Belts and motors in a robot's forearm lie behind a stiff cast cover on each side. Both joints need a seal against grinding dust, and one pattern should serve both.

Datum: the wrist axis, x forward. The cover's rim is round at the front, 67 mm in radius, and narrows to 102 mm high; it ends at x −406. Its hollow is 81 mm wide round the wrist axis and 68 mm high behind it, back to x −388. The forearm's milled face has a pocket 72 mm high, and on one side a 111 mm bore about the wrist axis. On the other side a 6 mm gauge hole, 50 mm from that axis, must be shut by the seal.

M5 screws pass at x −398, −271, −149 and −42, 44 mm above and below the middle, and at x 61 on it. The covers come off for belt service. 1,200 a year.

Since cover and forearm are both stiff and milled, 1 mm of solid rubber seals the joint; tightened, it is about 0.85 mm thick. I choose NBR for its resistance to grease and oil.

The outer edge follows the cover's rim. The window is 73 mm high, just clear of the forearm's 72 mm pocket, and 43 mm in radius at the front. That leaves 14.5 mm of rubber along the sides and 24 mm round the wrist, enough to lie over the gauge hole at 50 mm. On the side with the large bore only 11.5 mm of that lies on metal; the cover's rim backs the rest.

The screw holes are 5.2 mm and hold the gasket in place while the cover is fitted. The shape is the same above and below the middle, so it can be turned over for the other side.

One stroke of a steel-rule die cuts it from sheet.

The model, in FreeCAD:

```python
"""Cover gasket."""

import math
import FreeCAD as App
import Part
from FreeCAD import Vector


def grown(circles, by):
    return tuple((x, y, r + by) for x, y, r in circles)


GASKET = 1
FORK_R = 68
COVER_REAR, COVER_HALF = -406, 51
COVER_OUTLINE = (0, 0, FORK_R - 1), (-80, COVER_HALF + 50, -50), (COVER_REAR + 7, COVER_HALF - 7, 7), (COVER_REAR + 7, 7 - COVER_HALF, 7), (-80, -COVER_HALF - 50, -50)
COVER_CROWN = (0, 0, 44), (-42, 77.5, -40), (-378, 23.5, 14), (-378, -23.5, 14), (-42, -77.5, -40)
COVER_BOLTS = tuple((x, z) for x in (-398, -271, -149, -42) for z in (-44, 44)) + ((61, 0),)
COVER_BOLT_SIZE = 5


def tangents(circles):
    """The straight runs of an outline that goes anticlockwise round circles (x, y, r); a negative radius is a hollow."""
    runs = []
    for (x0, y0, r0), (x1, y1, r1) in zip(circles, circles[1:] + circles[:1]):
        angle = math.atan2(y1 - y0, x1 - x0) - math.acos((r0 - r1) / math.hypot(x1 - x0, y1 - y0))
        nx, ny = math.cos(angle), math.sin(angle)
        runs.append((Vector(x0 + r0 * nx, y0 + r0 * ny, 0), Vector(x1 + r1 * nx, y1 + r1 * ny, 0), angle))
    return runs


def outline(circles):
    """A face of straight runs and arcs round circles."""
    runs = tangents(circles)
    edges = []
    for (x, y, r), (_, arrive, before), (leave, end, after) in zip(circles, runs[-1:] + runs, runs):
        middle = before + ((after - before) % math.tau if r > 0 else -((before - after) % math.tau)) / 2
        edges.append(Part.Arc(arrive, Vector(x + r * math.cos(middle), y + r * math.sin(middle), 0), leave).toShape())
        edges.append(Part.LineSegment(leave, end).toShape())
    return Part.Face(Part.Wire(edges))


def flat_piece(edge, thick, holes, windows=()):
    """A flat piece: its outline, round holes (x, y, d) and windows."""
    up = Vector(0, 0, thick)
    cuts = [outline(window).extrude(up) for window in windows]
    cuts += [Part.makeCylinder(d / 2, thick, Vector(x, y, 0)) for x, y, d in holes]
    return outline(edge).extrude(up).cut(cuts)


def make_cover_gasket():
    holes = [(x, y, COVER_BOLT_SIZE + 0.2) for x, y in COVER_BOLTS]
    return flat_piece(COVER_OUTLINE, GASKET, holes, (grown(COVER_CROWN, -1),))


result = make_cover_gasket()
Part.show(result)
```
